This is the upper cover of a drone's nose, over its electronics, which are themselves sealed or coated. It comes off for service. Origin midway between the front arm hinges; x aft, z square to the equipment deck, in mm.

- The deck's top is at z 30.5, with M4 threads at x -120 and -64, y ±112.
- A radar 110 across stands through it, centred at x -102, z 100, leaning 8° forward.
- Two camera lenses, 15 across, look up at x -170, y ±67, their tips at z 74.5.
- The lower cover meets it on a plane through x -169, z -24 that rises 20° aft.
- A hinged front cover closes square to that plane. Its two M4 bolts are at x -184, y ±161, z 17.5.
- Arm hinges reach z 39 on both sides.
- The tank begins at x -38, 260 wide, and widens to 372.
- Sun, rain, washing, crop spray and spills from filling the tank.
- 30,000 a year.

A cover that spends its life in the sun wants ASA, which keeps its colour and toughness outdoors and is moulded in the brand's green. It bears spray thinned with water, but the solvents in some undiluted concentrates can craze it, so spills must be rinsed off at once. The skin is 2.2 mm thick, with facets that stiffen it.

Everything is arranged to draw along z. The holes for radar (114 mm), lenses (17 mm) and screws all open upward, as does the bay for the tank, so the mould needs no slides. A raised collar round the radar turns away water that runs over the hood. The brow round each lens doesn't: the skin rises aft and behind the lens it stands just above the brow's top, at z 71, so water runs forward into the gap round the lens. Rain running down the radar drips through the 2 mm gap round it too. Both gaps let water onto electronics that are sealed or coated for that. The rim is notched to clear the arm hinges by 5 mm.

Four deep wells bring the screw heads down to a 2.5 mm floor on the deck, so short M4 screws hold the hood. With these and the front cover's bolts out, it lifts off along the radar, 8° forward of z; pulled along z it would jam on the radar. The front cover's bolts point forward, across the draw. Their lugs are moulded solid on the outside of the cheeks and drilled 5 mm afterwards for threaded inserts.

The model, in FreeCAD:

```python
"""Hood."""

import math
import FreeCAD as App
import Part
from FreeCAD import Vector

X = Vector(1, 0, 0)
Y = Vector(0, 1, 0)
Z = Vector(0, 0, 1)
SIDES = (1, -1)  # right, left
FRONT_CORNER = Vector(-265, 0, 490)  # between the two front pivots
BEAM_SLOPE = 12
HINGE_TILT = 8
FORK_H = 39
CROSS_H = 56
DECK_T = 2.5
SKIN = 2.2
NOSE_ORIGIN = Vector(-436, 0, 490)
NOSE = [(0, [(128, -76), (150, -56), (158, 0), (152, 58), (126, 76)]), (40, [(126, -84), (154, -60), (165, 0), (156, 60), (118, 87)]),
        (110, [(118, -80), (160, -56), (177, 0), (163, 60), (112, 88)]), (200, [(118, -70), (188, -50), (206, 0), (194, 58), (150, 76)]),
        (270, [(118, -64), (190, -46), (208, 0), (196, 56), (160, 70)])]
COVER_BOLT = (161, 44)
SHELL_SCREWS = [(x, y) for x in (-120, -64) for y in (112, -112)]
RADAR_X = -352
RADAR_Z = 603
RADAR_D = 110
EYE_X = -170
EYE_Y = 67


def tan(a):
    return math.tan(math.radians(a))


FRONT = App.Placement(FRONT_CORNER, App.Rotation(Y, HINGE_TILT))
NOSE_FRAME = App.Placement(NOSE_ORIGIN, App.Rotation(Y, -BEAM_SLOPE))
NOSE_IN_FRONT, LEVEL_IN_FRONT = FRONT.inverse() * NOSE_FRAME, FRONT.inverse()
SPACE = {"z": lambda u, v, h: Vector(u, v, h), "y": lambda u, v, h: Vector(u, h, v), "x": lambda u, v, h: Vector(h, u, v)}


def rect(u0, u1, v0, v1):
    return [(u0, v0), (u1, v0), (u1, v1), (u0, v1)]


def both_sides(half):
    """An outline from its right half."""
    return [*half, *((-p[0], *p[1:]) for p in reversed(half) if p[0])]


def sketch(points, h=0, r=0, inset=0, axis="z"):
    """A wire through points (u, v) or (u, v, radius), square to the axis at height h, its corners rounded by r and its edges moved in by inset."""
    p = [Vector(q[0], q[1], 0) for q in points]
    hand = math.copysign(1, sum(p[i - 1].cross(p[i]).z for i in range(len(p))))
    corners = []
    for i, q in enumerate(points):
        a, b = (p[i] - p[i - 1]).normalize(), (p[(i + 1) % len(p)] - p[i]).normalize()
        tip = p[i] + Z.cross(a + b) * (hand * inset / (1 + a.dot(b)))
        bend, radius = hand * math.atan2(a.cross(b).z, a.dot(b)), q[2] if len(q) > 2 else r
        if radius:
            radius = max(radius - math.copysign(1, bend) * inset, 0.3)
            reach = radius * math.tan(abs(bend) / 2)
            corner = [tip - a * reach, tip + (b - a).normalize() * (radius / math.cos(bend / 2) - radius), tip + b * reach]
        else:
            corner = [tip]
        corners.append([SPACE[axis](c.x, c.y, h) for c in corner])
    edges = []
    for corner, following in zip(corners, corners[1:] + corners[:1]):
        if len(corner) == 3:
            edges.append(Part.Arc(*corner).toShape())
        edges.append(Part.LineSegment(corner[-1], following[0]).toShape())
    return Part.Wire(edges)


def pad(points, h0, h1, r=0, draft=0, axis="z", inset=0):
    """A sketch extruded from h0 to h1, narrowing by the draft."""
    if draft:
        return Part.makeLoft([sketch(points, h, r, inset + abs(h - h0) * tan(draft), axis) for h in (h0, h1)], True, True)
    return Part.Face(sketch(points, h0, r, inset, axis)).extrude(SPACE[axis](0, 0, h1 - h0))


def boss(d, h0, h1, centres, draft=0):
    """Round bosses, d across at h0 and narrowing by the draft."""
    if draft:
        return [Part.makeCone(d / 2, d / 2 - (h1 - h0) * tan(draft), h1 - h0, Vector(u, v, h0)) for u, v in centres]
    return [Part.makeCylinder(d / 2, h1 - h0, Vector(u, v, h0)) for u, v in centres]


CLEAR = {3: 3.4, 4: 4.5, 5: 5.5, 6: 6.6}
DECK_Z = CROSS_H / 2 + DECK_T
RADAR_IN_FRONT = LEVEL_IN_FRONT * App.Placement(Vector(RADAR_X, 0, RADAR_Z), App.Rotation())
HOOD_GATE = RADAR_IN_FRONT.multVec(App.Rotation(Z, 30).multVec(Vector(RADAR_D / 2 + 5, 0, 3.6)))


def nose_body(inset):
    """The skin of hood and chin together, with the collar round the radar."""
    rows = [(NOSE[0][0] - 5, NOSE[0][1]), *NOSE]
    skin = Part.makeLoft([sketch(both_sides([(y, z, 0 if z == 0 else 16) for y, z in half]), x, 0, inset, "x") for x, half in rows], True, True)
    body = skin.transformed(NOSE_IN_FRONT.toMatrix())
    collar = Part.makeCone(RADAR_D / 2 + 22 - inset, RADAR_D / 2 + 7 - inset, 41 - inset, Vector(0, 0, -40))
    body = body.fuse(collar.transformed(RADAR_IN_FRONT.toMatrix()))
    brows = boss(50 - 2.2 * inset, 42, 71 - inset, [(EYE_X, s * EYE_Y) for s in SIDES], draft=24)  # brows of the binocular
    return body.fuse(brows).removeSplitter()


def hood_trim():
    """What lies under and ahead of the hood's rim, with the notch over the hinge forks."""
    rim = pad([(0, 200), (0, 0), (400, 0), (400, -300), (-200, -300), (-200, 200)], -300, 300, axis="y")
    notch = pad([(-78, -100), (-73, FORK_H + 5, 4), (200, FORK_H + 5), (200, -100)], -300, 300, axis="y")
    notch = notch.cut(boss(16, DECK_Z - 1, 56, SHELL_SCREWS[2:]))  # it spares the rear screw wells
    return [rim.transformed(NOSE_IN_FRONT.toMatrix()), notch]


def hood_openings():
    """The bay for the tank, the ends of the wings, and the holes for radar, cameras and screws."""
    bay = [(-34, -126, 10), (26, -191, 10), (200, -191), (200, 191), (26, 191, 10), (-34, 126, 10)]
    return [
        pad(bay, 60, 170, draft=-1, inset=-1).translated(Vector(-7, 0, 0)),
        pad([(76, 46), (20, 130), (20, 170), (200, 170), (200, 46)], -300, 300, axis="y"),
        *boss(RADAR_D + 4, 80, 170, [(RADAR_IN_FRONT.Base.x, 0)], draft=-1),
        *boss(17, 50, 170, [(EYE_X, s * EYE_Y) for s in SIDES], draft=-1),
        *boss(9, DECK_Z + 2.5, 170, SHELL_SCREWS, draft=-1),
    ]


def bolt_lugs():
    """On the hood's cheeks, for the cover's two bolts; the seam cuts them off below."""
    y, z = COVER_BOLT
    back, top = NOSE_IN_FRONT.multVec(Vector(11, 0, z)).x, NOSE_IN_FRONT.multVec(Vector(8, 0, z + 6)).z
    slab = Part.makeBox(5, 400, 300, Vector(-1, -200, -150)).transformed(NOSE_IN_FRONT.toMatrix())
    return [pad(rect(back - 30, back, s * (y - 12), s * (y + 5)), top, top - 48, r=3, draft=-1.5).common(slab) for s in SIDES]


HOOD_HOLES = [Part.makeCylinder(5 / 2, 6, NOSE_IN_FRONT.multVec(Vector(0, s * COVER_BOLT[0], COVER_BOLT[1])), NOSE_IN_FRONT.Rotation.multVec(X))
              for s in SIDES]

room = nose_body(SKIN).cut(boss(13, DECK_Z, 170, SHELL_SCREWS, draft=-1))

hood = nose_body(0).fuse(bolt_lugs())
sprue = boss(4.6, HOOD_GATE.z - 3.4, HOOD_GATE.z, [(HOOD_GATE.x, HOOD_GATE.y)], draft=3)[0]  # pad of the sprue
hood = hood.fuse(sprue.rotated(HOOD_GATE, Z, 210))  # its seam edge faces the radar's hole
hood = hood.cut(room)
for tool in hood_trim():
    hood = hood.cut(tool)
hood = hood.cut(hood_openings())
hood = hood.cut(boss(CLEAR[4], DECK_Z, DECK_Z + 3, SHELL_SCREWS))
hood = hood.cut(HOOD_HOLES)

result = hood.removeSplitter()
Part.show(result)
```
